- Fixed shell of a hollow robot joint actuator. It carries the stator, two ring gears and the output bearing's support, all on one axis.
- Positions are in mm from its rear end.
- At 0: limb, through the cover's 1.5 mm rim, twelve M2.5 on a 73 circle, 5.5 deep; cover, spigot 68.96 × 3.3 with O-ring, six M2 on 72.5.
- 9.3 to 19.3: stator, 68 across, bonded in from the rear. Its winding, 64 across, ends at 22.5; a 3 mm peg on a 59.4 circle reaches 25.2.
- At 23.5: first ring gear's flange, spigot 40.98 × 1.7, six M2 on 47.2.
- At 26.5: second ring gear, 63.98 across, four M2.5 and four 3 mm dowels on 58.6.
- At 40: bearing support, spigot 67.98 × 2.7 with O-ring, twelve M2.5 on 72.
- Peak torque: 6.3 N m from the first ring, 28.8 N m from the second.
- Room: 85 across. Splashed; sheds the motor's heat; grounded by the limb's screws, through bare threads. 1,500 a year.

Everything hangs on one axis, so the housing is turned from thick 6061 tube, which also conducts the stator's heat; it is then drilled, tapped and anodised, with the limb's twelve threads plugged so that they stay bare.

The gap between the two ring gears becomes a 3 mm web that carries both. Each dowel brings 28.8 / (4 × 0.0293) = 246 N, or about 32 MPa on the web. The 41 mm and 68 mm bores that centre the first ring gear and the bearing support are held to H6.

The stator passes a 69 mm rear bore, enters a 68.06 mm seat that leaves room for adhesive, and stops on a 66 mm shoulder. A 3.1 mm hole in the web takes its peg.

Both ends are 77 mm across, because the threads there reach a radius of 37.75 mm at the rear and 37.25 mm at the front. Between them the waist drops to 74 mm and saves weight, with about 3 mm of wall over the stator. Four shallow flutes run along it. The thinnest wall, below the edge chamfers, is 0.75 mm, beside the threads at both ends.

CAD program (CadQuery, mm):

```python
"""Housing, about z, which counts toward the output. Its rear end, the brief's 0, lies at z = 6."""

import math
import cadquery as cq

PRESS = 0.02  # on the diameter
EDGE = 0.2
LEAD_IN = 0.3
PITCH = {1.6: 0.35, 2: 0.4, 2.5: 0.45, 3: 0.5, 4: 0.7}  # ISO metric coarse
OD = 77
HOUSING_Z = 6
WAIST_D = 74
WAIST_Z, WAIST_BLEND = (16, 36.5), 3
SUPPORT_Z = (46, 50)
FLUTES, FLUTE_DEPTH, FLUTE_D, FLUTE_Z = 4, 0.6, 5, (17.8, 34.7)
MOUNT_HOLES = (73, 12, 15)  # M2.5, for the limb
RIM_SCREWS = (72.5, 6, 30)  # M2
FRONT_SCREWS = (72, 12, 0)  # M2.5
RING1_SCREWS = (47.2, 6, 30)  # M2
RING2_EARS = (58.6, 8, 0)  # for screws and dowels in turn
RING2_SCREWS, RING2_DOWELS = ((RING2_EARS[0], RING2_EARS[1] // 2, k * 360 // RING2_EARS[1]) for k in (0, 1))
MOUNT_TAP = (2.5, 5.5, 6.5)
RIM_TAP = (2, 4.5, 5.5)
FRONT_TAP = (2.5, 5.8, 6.6)
STATOR_D = 68
STACK_Z = (15.3, 25.3)
STATOR_PEG = (59.4, 1, 112.5)
PEG_HOLE_D = 3.1
PEG_DEPTH = 2
REAR_BORE_D, REAR_BORE_Z, FRONT_BORE_D = 69, 14.5, 68
STATOR_SEAT_D, SHOULDER_D = STATOR_D + 0.06, 66
WEB_Z = (29.5, 32.5)
RING1_SEAT_D, RING2_SEAT_D, RING2_SEAT_Z = 41, 64, 34.5
RING_DOWEL = (3, 8)  # ISO 8734
RING_DOWEL_SEAT_D = RING_DOWEL[0] - PRESS


def corners(section):
    """The corners of a closed section, with its chamfers cut."""
    points = []
    for before, here, after in zip([section[-1], *section], section, [*section[1:], section[0]]):
        if len(here) == 2:
            points.append(here)
            continue
        for other in (before, after):
            share = here[2] / math.dist(here[:2], other[:2])
            points.append(tuple(a + share * (b - a) for a, b in zip(here[:2], other)))
    return points


def turned(section):
    return cq.Workplane("XZ").polyline(corners(section)).close().revolve(360, (0, 0, 0), (0, 1, 0))


def holes(circle, z, tool, rear=False):
    """The tool set round a hole circle on the face at z; on a rear face it cuts toward +z."""
    diameter, count, first = circle
    if rear:
        tool = tool.rotate((0, 0, 0), (1, 0, 0), 180)
    return (
        cq.Workplane("XY", origin=(0, 0, z))
        .polarArray(diameter / 2, first, 360, count)
        .eachpoint(lambda loc: tool.val().moved(loc), True)
    )


def bore_tool(*steps):
    """What a hole takes away under its face: (diameter, depth) from the mouth down."""
    return turned([(0, 0), *((d / 2, -depth) for d, depth in steps), (0, -steps[-1][1])])


def plain_hole(d, depth):
    return bore_tool((d, 0), (d, depth))


def seat_hole(d, depth):
    return bore_tool((d + 2 * EDGE, 0), (d, EDGE), (d, depth))


def tapped_hole(thread, depth, drilled):
    core = thread - PITCH[thread]
    return bore_tool((thread, 0), (thread, depth), (core, depth), (core, drilled))


WAIST_STEP = (OD - WAIST_D) / 2
HOUSING_SECTION = [
    (REAR_BORE_D / 2, HOUSING_Z, LEAD_IN), (OD / 2, HOUSING_Z, LEAD_IN),
    (OD / 2, WAIST_Z[0] - WAIST_STEP), (WAIST_D / 2, WAIST_Z[0]), (WAIST_D / 2, WAIST_Z[1]), (OD / 2, WAIST_Z[1] + WAIST_STEP),
    (OD / 2, SUPPORT_Z[0], LEAD_IN), (FRONT_BORE_D / 2, SUPPORT_Z[0], LEAD_IN), (FRONT_BORE_D / 2, RING2_SEAT_Z),
    (RING2_SEAT_D / 2, RING2_SEAT_Z, LEAD_IN), (RING2_SEAT_D / 2, WEB_Z[1]),
    (RING1_SEAT_D / 2, WEB_Z[1], EDGE), (RING1_SEAT_D / 2, WEB_Z[0], LEAD_IN),
    (SHOULDER_D / 2, WEB_Z[0]), (SHOULDER_D / 2, STACK_Z[1], EDGE), (STATOR_SEAT_D / 2, STACK_Z[1]),
    (STATOR_SEAT_D / 2, REAR_BORE_Z + 2 * LEAD_IN), (REAR_BORE_D / 2, REAR_BORE_Z),
]  # fmt: skip
FLUTE_CENTRE_R = (WAIST_D + FLUTE_D) / 2 - FLUTE_DEPTH


def flute():
    r = FLUTE_D / 2
    mid = r * math.sqrt(0.5)
    low, high = FLUTE_Z
    return (
        cq.Workplane("XZ")
        .moveTo(0, low - r)
        .threePointArc((mid, low - mid), (r, low))
        .lineTo(r, high)
        .threePointArc((mid, high + mid), (0, high + r))
        .close()
        .revolve(360, (0, 0, 0), (0, 1, 0))
    )


housing = (
    turned(HOUSING_SECTION)
    .edges("%CIRCLE")
    .filter(lambda e: math.isclose(e.radius(), WAIST_D / 2))
    .fillet(WAIST_BLEND)
)
housing = (
    housing.cut(holes((2 * FLUTE_CENTRE_R, FLUTES, 0), 0, flute()))
    .cut(holes(MOUNT_HOLES, HOUSING_Z, tapped_hole(*MOUNT_TAP), rear=True))
    .cut(holes(RIM_SCREWS, HOUSING_Z, tapped_hole(*RIM_TAP), rear=True))
    .cut(holes(FRONT_SCREWS, SUPPORT_Z[0], tapped_hole(*FRONT_TAP)))
)
# the web carries both ring gears
housing = (
    housing.cut(holes(RING1_SCREWS, WEB_Z[0], plain_hole(2, WEB_Z[1] - WEB_Z[0]), rear=True))
    .cut(holes(RING2_SCREWS, WEB_Z[1], plain_hole(2.5, WEB_Z[1] - WEB_Z[0])))
    .cut(holes(RING2_DOWELS, WEB_Z[1], seat_hole(RING_DOWEL_SEAT_D, WEB_Z[1] - WEB_Z[0])))
    .cut(holes(STATOR_PEG, WEB_Z[0], seat_hole(PEG_HOLE_D, PEG_DEPTH), rear=True))
)

result = housing
```
